Customers take their coffee through an opening in a glass pane. The opening needs a coloured surround that hides the glass edge and holds the parts behind the pane.

Datum: middle of the visible opening's lower edge.

- Visible opening: 160 wide, 172 high.
- Pane: 5 mm toughened glass. Its cut-out is 162 x 174 mm, 1 mm larger on every side, with 6 mm corner radii.
- Four M3 screws come from behind, through 8 mm holes in the glass at x = ±97, y = 33 and 178, in nylon sleeves of 7 mm with a 3.2 mm bore. They clamp shutter rails and a shelf against the pane. No screw may show in front.
- The door's steel sill lies 22 mm below the datum, and the surround stays above it.
- The shelf and all on it weigh about 30 N, acting 70 mm behind the pane. A hand may press down there with another 100 N.

Hands, coffee and wiping every day; no sharp corners toward the customer. 200 a year.

Coloured acrylic gives the finished surface without painting, and the laser leaves a clean edge. At 200 a year there's no case for a mould.

The thickness follows from the hidden screws. An M3 thread 7 mm long, with its drill running 1.5 mm deeper, leaves 1.5 mm of a 10 mm sheet in front. The load on the threads is small: 130 N x 70 / 145 mm = 63 N, shared by the two upper screws.

The opening is 160 x 172 mm, so the frame covers the raw glass edge by 1 mm along all four sides. The outside is 212 x 221 mm. That leaves 26 mm at each side, with the screws 9 mm from the outer edge. The lower bar is 21 mm high and ends 1 mm above the sill.

The outer corners have a 16 mm radius and the inner ones 5 mm. Over the glass's 6 mm corners that gives 1 mm of cover there too. An inner radius of 3 mm would leave only 0.2 mm, less than the 0.6 mm of play that the screws and their sleeves have in the glass.

The front edges have a 1 mm round, round the outside and round the opening, where hands pass every day. The laser leaves them square, which would miss the brief, so both are milled and polished after it.

The four holes are milled with flat bottoms and tapped from behind after cutting. The point of an ordinary 2.5 mm drill would take another 0.75 mm of the 1.5 mm in front.

CAD program (FreeCAD, mm):

```python
"""Hatch frame."""

import FreeCAD as App
import Part
from FreeCAD import Vector

HATCH_OPEN = (160, 172)
HATCH_FRAME = (212, -21, 200)
HATCH_T = 10
RAIL_X = 97
RAIL_Y = -7
RAIL_HOLES = (-185, -40, 40, 185)
PITCH = {2.5: 0.45, 3: 0.5, 4: 0.7, 5: 0.8, 6: 1, 8: 1.25, 12: 1}


def span(size, middle=0):
    return middle - size / 2, middle + size / 2


def block(x, y, z, r):
    box = Part.makeBox(x[1] - x[0], y[1] - y[0], z[1] - z[0], Vector(x[0], y[0], z[0]))
    uprights = [e for e in box.Edges if e.BoundBox.ZLength > (z[1] - z[0]) / 2]
    return box.makeFillet(r, uprights)


def tapped(d, z, at):
    """A blind thread from z[0] to z[1], drilled three pitches deeper."""
    base = Vector(at[0], at[1], z[0])
    thread = Part.makeCylinder(d / 2, z[1] - z[0], base)
    drill = Part.makeCylinder(round(d - PITCH[d], 2) / 2, z[1] - z[0] + 3 * PITCH[d], base)
    return thread.fuse(drill)


FRAME_SCREWS = [(x, RAIL_Y + y) for x in span(2 * RAIL_X) for y in RAIL_HOLES[2:]]

p = block(span(HATCH_FRAME[0]), HATCH_FRAME[1:], (0, HATCH_T), 16)
p = p.cut(block(span(HATCH_OPEN[0]), (0, HATCH_OPEN[1]), (0, HATCH_T), 5))  # covers the glass's 6 mm corners by 1 mm
front = [e for e in p.Edges if e.CenterOfMass.z > HATCH_T - 0.01]
p = p.makeFillet(1, front)  # the front edges, which hands meet
for at in FRAME_SCREWS:
    p = p.cut(tapped(3, (0, 7), at))

result = p
Part.show(result)
```
